A motor's front bearing sits in a hub. Something behind it must hold its outer ring against the front cover, and take the shaft's thrust.

- Datum: the hub's rear face, square to the shaft.
- Outer ring: 90 mm outside, 79 inside, 0.06 to 0.11 mm proud of the hub's face once the cover is on. The inner ring turns and ends at 55 mm.
- Four M6 screws come through the cover and hub on a 105 mm circle, at 45° to the vertical. Their ends reach 7.5 mm behind the datum.
- Two M4 screws on the same circle, at top and bottom, must hold the piece when the cover is off.
- Thrust toward it: 980 N.
- Room behind the hub: 120 mm diameter, 9 mm deep; windings follow.
- Yearly need: 6,000.

The screws arrive from the front, and nuts on their ends would leave only some 2 mm for a plate, so the piece is its own nut: a flat plate of S235, 6 mm thick, tapped M6 and M4. Six millimetres give the M6 one diameter of thread, and the thrust adds only 245 N to each screw.

The plate is blanked, then drilled and tapped in a jig, and zinc plated. Its 78 mm bore covers the outer ring's whole face and stays 11.5 mm clear of the inner ring all round. The body is 96 mm across. Only the six screws need more, so it has four ears reaching 59 mm from the axis for the M6 and two smaller ones reaching 57 for the M4. All stay inside the 60 mm radius allowed.

Because the ring stands at least 0.06 mm proud, the screws bend the plate slightly, and it keeps pressing on the ring.

The part in CadQuery (millimetres):

```python
"""Bearing retainer."""

import math
import cadquery as cq

COVER_CIRCLE = 105
COVER_SCREW_D = 6
RING_CLEAR_D = 78
RETAINER_D, RETAINER_T, RETAINER_EAR = 96, 6, 6.5
KEEPER_D = 4
KEEPER_EAR = 4.5


def ears(count, start, radius):
    return (
        cq.Workplane("XY")
        .polarArray(COVER_CIRCLE / 2 - RETAINER_EAR / 2, start, 360, count)
        .slot2D(RETAINER_EAR + 2 * radius, 2 * radius)
        .extrude(RETAINER_T)
    )


def on_rim(edge):
    c = edge.Center()
    return abs(math.hypot(c.x, c.y) - RETAINER_D / 2) < 0.01 and abs(c.y) > 1


part = (
    cq.Workplane("XY")
    .circle(RETAINER_D / 2)
    .extrude(RETAINER_T)
    .union(ears(4, 45, RETAINER_EAR))
    .union(ears(2, 90, KEEPER_EAR))
    .edges("|Z")
    .filter(on_rim)
    .fillet(4)
)

result = (
    part.faces(">Z")
    .workplane(origin=(0, 0, 0))
    .hole(RING_CLEAR_D)
    .polarArray(COVER_CIRCLE / 2, 45, 360, 4)
    .hole(COVER_SCREW_D)
    .polarArray(COVER_CIRCLE / 2, 90, 360, 2)
    .hole(KEEPER_D)
)
```
